The moving jaw of a pipe wrench rocks on this pin, which also ties the jaw to the sleeve that carries it.

- It passes through, in order: an ear 2.5 mm thick with a 7.7 mm hole; a space of 11 mm holding the jaw, 10.4 mm thick with a 7.7 mm hole; a second ear 2.5 mm thick with a 6.2 mm hole.
- The ears are steel of 42 HRC.
- It goes in from the 7.7 mm side and must be fastened for good, without squeezing the ears onto the jaw.
- The jaw pushes on it with 24 kN, shared by the two ears.
- Neither end may stand out more than 4 mm.
- It works in wet and grit, with a little oil.

20,000 are needed a year.

The pin has to be hard where it bends and softer where it is fastened. With 12 kN at each ear acting over about 4.15 mm, the moment is 50 N m. In a 7.5 mm shank that makes about 1,200 MPa, so I use 42CrMo4 with an induction-hardened shank. The tail can't be left fully soft: its 6 mm carry the second ear's 12 kN, a shear of about 420 MPa, and annealed steel yields in shear at roughly 250 MPa. After heading, the whole rivet is therefore quenched and tempered to about 1,100 MPa (34 HRC), which yields in shear at about 520 MPa, and only the shank is then hardened further. The tail is set by orbital riveting, which can still form steel of that hardness.

The shank runs 13.5 mm from the head and then steps down to 6 mm. The step leaves a land of 0.65 mm against the inner face of the second ear. When the tail is set, the force goes into that ear and the jaw stays free.

Cold heading makes the head and the step from wire with hardly any waste. The head is 9.5 mm across. The set tail is 7.2 mm, enough to cover its hole. Both are domes 2 mm high. Zinc plating, baked afterwards, protects the steel.

The model, in CadQuery:

```python
"""Rivet."""

import math

import cadquery as cq

SHEET, BORE = 2.5, 11
SLEEVE_W = BORE + 2 * SHEET
RIVET_D, TAIL_D = 7.5, 6  # the shoulder keeps the ears from pinching the jaw
RIVET_HEAD_D = 9.5  # on the side of the 7.7 mm ear hole
TAIL_HEAD_D, RIVET_HEAD_H, RIVET_RIM = 7.2, 2, 0.5

head_r, tail_r, shoulder = RIVET_HEAD_D / 2, TAIL_HEAD_D / 2, SHEET - SLEEVE_W


def dome_middle(rim_r):
    """Radius and height of the point halfway along a head's domed profile."""
    rise = RIVET_HEAD_H - RIVET_RIM
    dome_r = (rim_r**2 + rise**2) / (2 * rise)
    angle = math.asin(rim_r / dome_r) / 2
    return dome_r * math.sin(angle), RIVET_HEAD_H - dome_r * (1 - math.cos(angle))


head_x, head_z = dome_middle(head_r)
tail_x, tail_z = dome_middle(tail_r)

result = (
    cq.Workplane("XZ")
    .moveTo(0, RIVET_HEAD_H)
    .threePointArc((head_x, head_z), (head_r, RIVET_RIM))
    .lineTo(head_r, 0)
    .lineTo(RIVET_D / 2, 0)
    .lineTo(RIVET_D / 2, shoulder)
    .lineTo(TAIL_D / 2, shoulder)
    .lineTo(TAIL_D / 2, -SLEEVE_W)
    .lineTo(tail_r, -SLEEVE_W)
    .lineTo(tail_r, -SLEEVE_W - RIVET_RIM)
    .threePointArc((tail_x, -SLEEVE_W - tail_z), (0, -SLEEVE_W - RIVET_HEAD_H))
    .close()
    .revolve(360, (0, 0, 0), (0, 1, 0))
)
```
